Keep fingers out of a rack drive, and grease in. The pinion hangs below a mounting plate and runs along a rack, reversing all day.

Datum: the pinion's axis and the plate's underside.

- Pinion: 48 mm over its teeth, which lie between 6 and 29 mm below the plate.
- Rack: 20 mm wide and 20 high. Its tooth tips pass 20 mm from the axis. The surface that it is bolted to lies at least 29 mm below the plate. On one of the three drives that is a narrow pad, and the surface beside it lies 41 mm below the plate; cams and screw heads on it come up to 33 mm below the plate.
- Four screw heads, 8.5 mm across and 5 high, stand under the plate on a 52 mm circle, at 45° to the rack.
- The plate may be tapped, but one of the three plates has a 75 mm bore round the axis.
- Opposite the rack, other parts begin 41 mm from the axis. To the sides there are 65 mm.
- The teeth must be greased with the part in place, through an M6 nipple.
- 450 a year, three to a machine.

The rack shuts most of one side, so a U closes the other three. A plain U isn't enough: the rack's top lies 9 to 10 mm below the plate, and through this slot a finger would reach the teeth over only 16 mm of rack, where ISO 13857 asks for 80. So the top 7 mm of both legs run on over the rack and are joined by a bridge of the same height, 28 to 38 mm from the axis. It clears the teeth by 4 mm and the rack by 2 to 3; for so narrow a slot the standard asks for only 2 mm to the teeth. The guard is milled from 6061 plate and black anodised; 450 a year of so simple a shape need no tooling.

The pocket is 56 wide, 4 mm clear of the teeth on each side, and it also clears the four screw heads. Below the bridge the legs end 2 mm short of the rack's tooth tips. The depth of 27 leaves 2 mm above the surface below on two of the drives. On the one with the pad it leaves 14, wide enough for a finger, and the teeth reach 2 mm below the guard. A rail stands 6.5 mm behind it, but the plate's ends, at least 182 mm beyond it, leave a gap 41 mm high, where ISO 13857 asks for 850. So on this drive a 2 mm steel sheet, 88 by 56 mm, must close the guard from below, on 3 mm spacers, with two countersunk M3 screws into each leg. It clears the teeth by 1 mm, and the screw heads that pass below it by 1. The sheet is a piece of its own, asked of the main carriage's designer with its spacers and four screws M3x12; this drive mustn't run without it. The guard has the threads for the screws, 8 deep. On the other two drives they stay empty, so that all three guards are alike.

The back is 10 thick and the legs 16, which gives room for two M4 screws in 8 mm counterbores. They sit 44 mm from the axis, outside the 75 mm bore. An M6 thread runs through one leg, 10 mm below the plate, and points straight at the teeth. All corners have a 7 mm radius, so one cutter can clear the pocket.

The part in FreeCAD (millimetres):

```python
"""Pinion guard. It hangs from z = 0 and shuts the pinion in on three sides; the rack stands at the fourth, toward -x, with a bridge over it."""

import FreeCAD as App
import Part
from FreeCAD import Vector

UP = Vector(0, 0, 1)
FRONT = Vector(0, -1, 0)
CLEARANCE = {3: 3.4, 4: 4.5, 5: 5.5, 6: 6.6, 8: 9, 12: 13.5}
COUNTERBORE = {4: 8, 5: 10, 6: 11, 8: 15}

MODULE = 2
PINION_TEETH = 22
PINION_R = MODULE * PINION_TEETH / 2
PINION_HUB_L = 13
PINION_FACE = 22
PINION_L = PINION_HUB_L + PINION_FACE
SHAFT_SHOULDER = 5
MOUNT_T = 12
DRIVE_REACH = SHAFT_SHOULDER + PINION_L + 1  # from the reducer's face to the rack's seat
PINION_GUARD, PINION_ROOM, GUARD_GAP, GUARD_HOLES = (38, 44), 28, 2, (26, 36)  # its back and half its width, from the axis
GUARD_DEPTH = DRIVE_REACH - MOUNT_T - GUARD_GAP
GUARD_PORT = Vector(0, PINION_GUARD[1], -10)  # M6: grease goes in here, onto the teeth
BRIDGE_H = 7  # it fills the slot over the rack, whose top lies 9 mm or more under the plate
SHEET_HOLES, SHEET_THREAD = (-10, 14), 8  # M3, two in each leg: on the traverse drive a sheet closes the guard from below


def outline(corners, radius, depth):
    """A polygon with its corners rounded, from z = 0 down to the depth."""
    spots = [Vector(x, y, -depth) for x, y in corners]
    block = Part.Face(Part.makePolygon(spots + spots[:1])).extrude(UP * depth)
    return block.makeFillet(radius, [e for e in block.Edges if e.BoundBox.ZLength > depth / 2])


def rectangle(x, y, radius, depth):
    """A rounded block about the axis, x and y being half its sides."""
    return outline([(-x, -y), (x, -y), (x, y), (-x, y)], radius, depth)


(back, y), mouth = PINION_GUARD, MODULE - PINION_R + GUARD_GAP
guard = outline([(mouth, -y), (back, -y), (back, y), (mouth, y), (mouth, PINION_ROOM), (PINION_ROOM, PINION_ROOM), (PINION_ROOM, -PINION_ROOM), (mouth, -PINION_ROOM)], 7, GUARD_DEPTH)

# the legs run on over the rack, and the bridge joins them
bridge = rectangle(back, y, 7, BRIDGE_H).cut(rectangle(PINION_ROOM, PINION_ROOM, 7, BRIDGE_H))
guard = guard.fuse(bridge).removeSplitter()

holes = [Part.makeCylinder(6 / 2, y - PINION_ROOM, GUARD_PORT, FRONT)]
for s in (-1, 1):
    # M4x20 cap screws, their heads sunk from below, 12 mm under the top
    seat = Vector(GUARD_HOLES[0], s * GUARD_HOLES[1], -GUARD_DEPTH)
    holes.append(Part.makeCylinder(CLEARANCE[4] / 2, GUARD_DEPTH + 0.5, seat))
    holes.append(Part.makeCylinder(COUNTERBORE[4] / 2, GUARD_DEPTH - 12, seat))
    for x in SHEET_HOLES:
        holes.append(Part.makeCylinder(3 / 2, SHEET_THREAD, Vector(x, s * GUARD_HOLES[1], -GUARD_DEPTH)))
for hole in holes:
    guard = guard.cut(hole)

result = guard
Part.show(result)
```
